The fixed body of a mower blade spindle holds two 47 × 14 mm sealed ball bearings in a 3 mm steel deck: measured from the deck's top face, one lies 13 to 27 mm above and the other 42 to 56 mm below, with their inner rings held 55.05 ±0.02 mm apart, and it must stop each outer ring from moving toward the other. The deck has a 101.6 mm hole and four 5/16-18 screws that come up from below on a 127 mm circle; a 46.7 mm shaft flange turns 57.5 to 61.8 mm below, and a dust cup of 54.6 mm bore 22.9 to 28 mm above, each needing 0.5 to 1.1 mm of radial clearance. Sideways loads reach 4.0 kN at the lower bearing and 1.6 kN at the upper, in wet grass, and 200,000 are needed a year at 0.6 kg or less.

The weight limit rules out iron: this shape holds about 0.16 litres, 1.1 kg in iron and 0.44 kg in aluminium. At 200,000 a year it is die cast in A380, then bored, drilled and tapped.

A barrel joins the two bearings. Four arms carry its load to the screws, with tapering ribs below and cored pockets above in place of solid metal. The feet are 14.5 mm deep, 1.8 screw diameters, because the thread is cut in aluminium. A 100 mm step enters the deck's hole.

Both seats are bored in one chucking, to 46.950 to 46.975 mm for a press fit. Their shoulders are 55 ±0.03 mm apart, never more than the inner rings before clamping, and the bearings' play covers the 0.04 mm that the clamp takes out.

The mouth is 48 mm, which leaves 0.65 mm round the flange. A band turned to 52.5 mm runs 1.05 mm inside the dust cup. A short post stands between the ribs of each arm.

The model, in build123d:

```python
"""Housing, drawn upside down, and the comments speak of it so: z = 0 is the arms' upper side in use, z runs downward, and the deck's top face is at z = FOOT_H."""

import math
from build123d import *

BEARING_D = 47
BEARING_W = 14
SCREW_D = 25.4 * 5 / 16
ARMS, ARM_ANGLE = 4, 45
HOUSING_H, NOSE_D, CONE_ANGLE = 74.5, 56, 17.5
BOLT_CIRCLE, FOOT_R, FOOT_H, FOOT_DRAFT, ARM_R = 127, 11.5, 14.5, 5, 66
FOOT_HOLES, SINK_D = [tuple(place.position)[:2] for place in PolarLocations(BOLT_CIRCLE / 2, ARMS, ARM_ANGLE)], 9
STEP_D, STEP_H, STEP_RISE = 100, 20, 1  # step and root fillet enter a 4 in hole in the deck
HOLLOW_AT, HOLLOW_ANGLE, HOLLOW_R, HOLLOW_DRAFT = 26.3, 35, 12, 2  # the V between two arms
BARREL_D = 54  # at the nose
RIB_AT, RIB_W, RIB_DRAFT, CREST_R = 4.7, 3.8, 1.2, 0.5  # RIB_W is at the root
POCKET_SIDE, POCKET_ANGLE = 16.3, 7  # the pockets' outer flank: its offset at the axis, its lean
POCKET_FLOOR = 21
LIP_H, LIP_W = 26, 1.4  # the low wall that closes the pockets
POST_AT, POST_D, POST_H = 43, 8.8, 32
BOSS_D, BOSS_H, BAND_D, BAND_H = 54, 12.5, 52.5, 6
EDGE_R, ROOT_R, DRAFT = 0.8, 2, 2
CORES = [(27.5, 47, 17), (50, 56, 10.5)]  # under each arm: from radius, to radius, depth
CORE_WALL, CORE_R, CORE_DRAFT = 3.2, 2, 2.5
SEAT_D = BEARING_D - 0.036
MOUTH_D, MOUTH_H, WAIST_D, WAIST_DRAFT, LEAD_IN = 48, 4, 42, 1, 0.5
LOW_SHOULDER = BEARING_W - BOSS_H
HIGH_SHOULDER = HOUSING_H - MOUTH_H - BEARING_W
WAIST_Z = (LOW_SHOULDER + HIGH_SHOULDER) / 2
UP = (Align.CENTER, Align.CENTER, Align.MIN)


def tan(degrees):
    return math.tan(math.radians(degrees))


def cone_r(z):
    return NOSE_D / 2 + (HOUSING_H - z) * tan(CONE_ANGLE)


def on_cone(point):
    return abs(math.hypot(point.X, point.Y) - cone_r(point.Z)) < 0.01


def corners(sketch, *points):
    return [sketch.vertices().sort_by_distance((*point, 0))[0] for point in points]


def cross():
    """The plan of the four arms, with a rounded V between each two."""
    reach = BOLT_CIRCLE / 2 + 2 * FOOT_R
    with BuildSketch() as plan:
        Circle(reach)
        with PolarLocations(HOLLOW_AT, ARMS):
            Polygon((0, 0), (reach * tan(HOLLOW_ANGLE), -reach), (reach, 0), (reach * tan(HOLLOW_ANGLE), reach), align=None, mode=Mode.SUBTRACT)
        fillet(plan.vertices().sort_by_distance((0, 0, 0))[:ARMS], HOLLOW_R)
    return plan.sketch


def rib_pockets():
    """The three pockets between the ribs of an arm that points along x."""
    far, top, lip = STEP_D / 2, HOUSING_H + 1, cone_r(LIP_H) - LIP_W
    floor = [(BARREL_D / 2 + (top - POCKET_FLOOR) * tan(RIB_DRAFT), POCKET_FLOOR), (lip - (LIP_H - POCKET_FLOOR) * tan(FOOT_DRAFT), POCKET_FLOOR)]
    with BuildPart() as pockets:
        with BuildSketch(Plane.XZ.rotated((0, 0, -ARM_ANGLE))) as section:
            Polygon((BARREL_D / 2, top), *floor, (lip, LIP_H), (far, LIP_H), (far, top), align=None)
            fillet(corners(section, *floor), ROOT_R)
            fillet(corners(section, (lip, LIP_H)), EDGE_R / 2)
        revolve(axis=Axis.Z, revolution_arc=360 / ARMS)
        with BuildSketch(Plane.XY.offset(POCKET_FLOOR - 1)):  # a rib and the wall of the hollow, each side
            with Locations((far, RIB_AT)):
                Rectangle(2 * far, RIB_W)
            Polygon((0, POCKET_SIDE), (2 * far, POCKET_SIDE - 2 * far * tan(POCKET_ANGLE)), (2 * far, far), (0, far), align=None)
            mirror(about=Plane.XZ)
        extrude(amount=HOUSING_H, dir=(0, 0, 1), taper=RIB_DRAFT, mode=Mode.SUBTRACT)
        flanks = [face for face in pockets.faces().filter_by(GeomType.PLANE) if abs(face.normal_at().Y) > 0.9]
        fillet([face.edges().sort_by(Axis.Z)[0] for face in flanks], EDGE_R)
    return pockets.part


def arm_cores(inner, outer, depth):
    """A pair of cored pockets under an arm that points along x"""
    corner, lean = HOLLOW_AT * math.cos(math.radians(ARM_ANGLE)), tan(ARM_ANGLE - HOLLOW_ANGLE)
    with BuildPart() as cores:
        with BuildSketch() as plan:
            Polygon((corner, CORE_WALL / 2), (ARM_R, CORE_WALL / 2), (ARM_R, corner - CORE_WALL - (ARM_R - corner) * lean), (corner, corner - CORE_WALL), align=None)
            Circle(outer, mode=Mode.INTERSECT)
            Circle(inner, mode=Mode.SUBTRACT)
            fillet(plan.vertices(), CORE_R)
        extrude(amount=depth)
        draft(cores.faces().sort_by(Axis.Z)[1:-1], Plane.XY, CORE_DRAFT)
        fillet(cores.edges().group_by(Axis.Z)[-1], EDGE_R)
        mirror(about=Plane.XZ)
    return cores.part


def housing_body():
    """The die casting without its bore and screw holes."""
    step_foot, step_edge = (STEP_D / 2, FOOT_H), (STEP_D / 2 - (STEP_H - FOOT_H) * tan(DRAFT), STEP_H)
    cone_foot = (cone_r(STEP_H + STEP_RISE), STEP_H + STEP_RISE)
    with BuildPart() as body:
        with BuildSketch(Plane.XZ) as section:
            Polygon((0, 0), (ARM_R, 0), (ARM_R, FOOT_H), step_foot, step_edge, cone_foot, (NOSE_D / 2, HOUSING_H), (0, HOUSING_H), align=None)
            fillet(corners(section, step_edge, cone_foot), ROOT_R)
            fillet(corners(section, step_foot), EDGE_R)
        revolve(axis=Axis.Z)
        with PolarLocations(BOLT_CIRCLE / 2, ARMS, ARM_ANGLE):
            Cone(FOOT_R, FOOT_R - FOOT_H * tan(FOOT_DRAFT), FOOT_H, align=UP)
        extrude(cross(), HOUSING_H + 1, taper=HOLLOW_DRAFT, mode=Mode.INTERSECT)
        hollows = [f for f in body.faces() if f.bounding_box().size.Z > HOUSING_H - FOOT_H and f.bounding_box().min.Z < 1]
        tips = [f for f in body.faces() if f.bounding_box().min.Z < 1 and abs(f.bounding_box().max.Z - FOOT_H) < 0.01]
        fillet([e for f in hollows + tips for e in f.edges() if FOOT_H - 0.01 < e.bounding_box().min.Z < HOUSING_H - 0.01], EDGE_R)

        pockets = [rib_pockets(), *(arm_cores(*core) for core in CORES)]
        with PolarLocations(0, ARMS, ARM_ANGLE):
            add(pockets, mode=Mode.SUBTRACT)
        fillet([e for e in body.edges(Select.LAST) if e.length > HOUSING_H / 2 and on_cone(e @ 0.5)], CREST_R)

        # a post between the ribs of each arm
        with BuildPart(Plane.XY.offset(STEP_H - 1), mode=Mode.PRIVATE) as post:
            tall = POST_H - STEP_H + 1
            Cone(POST_D / 2 + tall * tan(DRAFT), POST_D / 2, tall, align=UP)
            fillet(post.edges().sort_by(Axis.Z)[-1], EDGE_R / 2)
        with PolarLocations(POST_AT, ARMS, ARM_ANGLE):
            add(post.part)

        with Locations((0, 0, -BOSS_H)):
            Cone(BOSS_D / 2 - BOSS_H * tan(DRAFT), BOSS_D / 2, BOSS_H, align=UP)
    return body.part


def waist():
    """(r, z) of the cast bore between the two shoulders"""
    return [(WAIST_D / 2, LOW_SHOULDER), (WAIST_D / 2 - (WAIST_Z - LOW_SHOULDER) * tan(WAIST_DRAFT), WAIST_Z), (WAIST_D / 2, HIGH_SHOULDER)]


seat, mouth, band = SEAT_D / 2, MOUTH_D / 2, BAND_D / 2
with BuildPart() as housing:
    add(housing_body())
    with BuildSketch(Plane.XZ):
        Polygon((0, -BOSS_H), (seat + LEAD_IN, -BOSS_H), (seat, LEAD_IN - BOSS_H), (seat, LOW_SHOULDER), *waist(), (seat, HIGH_SHOULDER),
                (seat, HOUSING_H - MOUTH_H), (mouth, HOUSING_H - MOUTH_H + LEAD_IN), (mouth, HOUSING_H), (0, HOUSING_H), align=None)
        # the turned band that runs in the dust cup
        Polygon((band - LEAD_IN, -BOSS_H), (BOSS_D, -BOSS_H), (BOSS_D, BAND_H - BOSS_H), (band, BAND_H - BOSS_H), (band, LEAD_IN - BOSS_H), align=None)
    revolve(axis=Axis.Z, mode=Mode.SUBTRACT)
    with Locations([(*at, FOOT_H) for at in FOOT_HOLES]):
        CounterSinkHole(SCREW_D / 2, SINK_D / 2, FOOT_H, 90)

result = housing.part
```
